- Roofs the battery bay of a quadcopter and carries the flight board above it.
- Datum: craft's middle, at the height of the bay's roof; nose −y.
- Frame below: post tops at z = 0 at (±4.9,−18.6), taking 1.4 mm screws; side posts, also with tops at z = 0, that carry the cover's long edges, from x = ±8.8 to ±9.5 at y = −9.9, 9.9, 21.6 and 25.4; a bridge from y = 42.0 with its top at z = 0.8; 4.8 mm columns at (±11.2,0).
- Battery: slides in from +y with its top at z = −0.3; it must catch on nothing.
- Board above: underside z = 1.2, 0.8 thick, y −28.5 to 30.5. Same two screws; a 1.3 mm hole at (0,9).
- Connector under the board at (0,−18.6): 6 × 3 mm, passing down into the bay, blades reaching 5.6 mm toward +y.
- Shell above presses on the tail at (0,42.4), z = 1.6, and on the board at (0,9), z = 2.0, there with a boss whose 1.5 mm hole takes the tip of the cover's peg.
- Side room: 19.2 mm.
- A thumb presses a switch on the board at (0,2.5) with up to 6 N.
- 200,000 a year.

Between battery and board there is only 1.5 mm, so this is a thin polypropylene moulding: a plate 0.8 mm thick, 18.6 mm wide and 67 mm long.

Three bosses bring the board to its height of 1.2 mm. The two front ones are drilled through, so the board's own screws clamp the cover to the frame's posts. The third carries a 1.1 mm peg that places the board. A low rib at y = 2.5 backs the board under the switch. If a thumb bends both down, the cover comes to rest on the battery after 0.3 mm. Another rib supports the board's tail.

Toward the rear the plate rises 0.8 mm over 5 mm of length and lies on top of the bridge. The incoming battery therefore meets a slope and no edge.

A 6.4 × 9.2 mm opening lets the connector and its blades through, and round notches clear the columns. Four windows of 11 × 5.5 mm take out about 0.17 g.

The part in FreeCAD (millimetres):

```python
"""Inner cover. Roofs the battery bay and carries the flight board."""

import math
import FreeCAD as App
import Part
from FreeCAD import Vector

SIDES = (1, -1)
CAGE = 105.4
DRAFT = 1.0
RIB_DRAFT = 0.6
SPINE = 11.2
BUTTON_PIN_Y = 2.5
WELL_D = 4.8
WELLS = [(SPINE, 0.0), (-SPINE, 0.0), (7.6, -48.7), (-7.6, -48.7)]
BAY_Z = 21.9
BRIDGE_Y = 41.3
BRIDGE_WALL = 0.8
RIB = 0.9
CLEAR_D = 1.6
BOSS_D = 3.2
LEAD_IN = 0.3
PCB = 0.8
FLIGHT_REAR = 30.5
FLIGHT_Z = 23.1
FLIGHT_SCREW_X, HEADER_Y, FLIGHT_PEG, FLIGHT_PEG_D = 4.9, -18.6, (0.0, 9.0), 1.1
COVER_W, COVER_FRONT, COVER_REAR, COVER_T, COVER_RAMP = 18.6, -23.5, 43.5, 0.8, 5.0
COVER_WINDOWS_Y, COVER_WINDOW = (-7.0, 15.8, 24.5, 31.8), (11.0, 5.5)
SWITCH = (4.2, 2.8, 1.4)
HEADER = (6.0, 3.0, 9.6)
HEADER_PIN_L = 5.6


def lean(height, angle=RIB_DRAFT):
    """How far a face with that draft leans over a height."""
    return abs(height) * math.tan(math.radians(angle))


def block(x0, x1, y0, y1, z0, z1, draft=0.0):
    """A block that narrows by its draft from z0 toward z1."""
    wires = []
    for z, d in ((z0, 0.0), (z1, lean(z1 - z0, draft))):
        wires.append(Part.makePolygon([
            Vector(x0 + d, y0 + d, z), Vector(x1 - d, y0 + d, z),
            Vector(x1 - d, y1 - d, z), Vector(x0 + d, y1 - d, z),
            Vector(x0 + d, y0 + d, z)]))
    return Part.makeLoft(wires, True, True)


def rounded_block(at, width, length, radius, height):
    """A block on z = 0, centred at a point, with rounded upright edges."""
    x, y = at
    box = Part.makeBox(width, length, height, Vector(x - width / 2, y - length / 2, 0))
    upright = [e for e in box.Edges if e.BoundBox.ZLength > height / 2]
    return box.makeFillet(radius, upright)


def post(at, d, z0, z1, draft=RIB_DRAFT):
    """A round post or core pin, d across at z0, that narrows toward z1."""
    return Part.makeCone(d / 2, d / 2 - lean(z1 - z0, draft), z1 - z0, Vector(*at, z0))


def peg(at, d, root, tip):
    """A peg with a chamfered tip."""
    shank = Part.makeCylinder(d / 2, tip - LEAD_IN - root, Vector(*at, root))
    end = Part.makeCone(d / 2, d / 2 - LEAD_IN * 0.6, LEAD_IN, Vector(*at, tip - LEAD_IN))
    return shank.fuse(end)


def side_view(corners, half_width):
    """An outline (y, z), drawn out to both sides."""
    points = [Vector(-half_width, y, z) for y, z in corners]
    face = Part.Face(Part.makePolygon(points + points[:1]))
    return face.extrude(Vector(2 * half_width, 0, 0))


FLIGHT_HOLES = [(side * FLIGHT_SCREW_X, HEADER_Y, CLEAR_D) for side in SIDES] + [(*FLIGHT_PEG, FLIGHT_PEG_D + 0.2)]


def cover_underside():
    """Its line (y, z): level over the bay, then rising onto the bridge, so that the pack meets no edge."""
    return [(-CAGE, 0), (BRIDGE_Y - COVER_RAMP, 0), (BRIDGE_Y, BRIDGE_WALL), (CAGE, BRIDGE_WALL)]


stand, under = FLIGHT_Z - BAY_Z, cover_underside()
height = BRIDGE_WALL + COVER_T

cover = rounded_block((0, (COVER_FRONT + COVER_REAR) / 2), COVER_W, COVER_REAR - COVER_FRONT, 1.5, height)
openings = [Part.makeCylinder(WELL_D / 2 + 0.15, height, Vector(x, y, 0)) for x, y in WELLS[:2]]
openings.append(rounded_block((0, HEADER_Y + HEADER_PIN_L / 2),
                              HEADER[0] + 0.4, HEADER[1] + HEADER_PIN_L + 0.6, 0.3, height))
openings += [rounded_block((0, y), *COVER_WINDOW, 1.5, height) for y in COVER_WINDOWS_Y]
for opening in openings:
    cover = cover.cut(opening)
cover = cover.common(side_view([*under, *[(y, z + COVER_T) for y, z in under[::-1]]], COVER_W))

added = [post((x, y), BOSS_D, COVER_T, stand, DRAFT) for x, y, d in FLIGHT_HOLES]
added.append(peg(FLIGHT_PEG, FLIGHT_PEG_D, stand, stand + PCB + 1.5))
for y in (BUTTON_PIN_Y, FLIGHT_REAR - 2.3):         # ribs under the button and the board's tail
    added.append(block(-SWITCH[0], SWITCH[0], y - RIB / 2, y + RIB / 2, COVER_T, stand, DRAFT))
cover = cover.multiFuse(added).removeSplitter()

for x, y, d in FLIGHT_HOLES[:2]:
    cover = cover.cut(Part.makeCylinder(CLEAR_D / 2, stand + 2, Vector(x, y, -1)))

result = cover
Part.show(result)
```
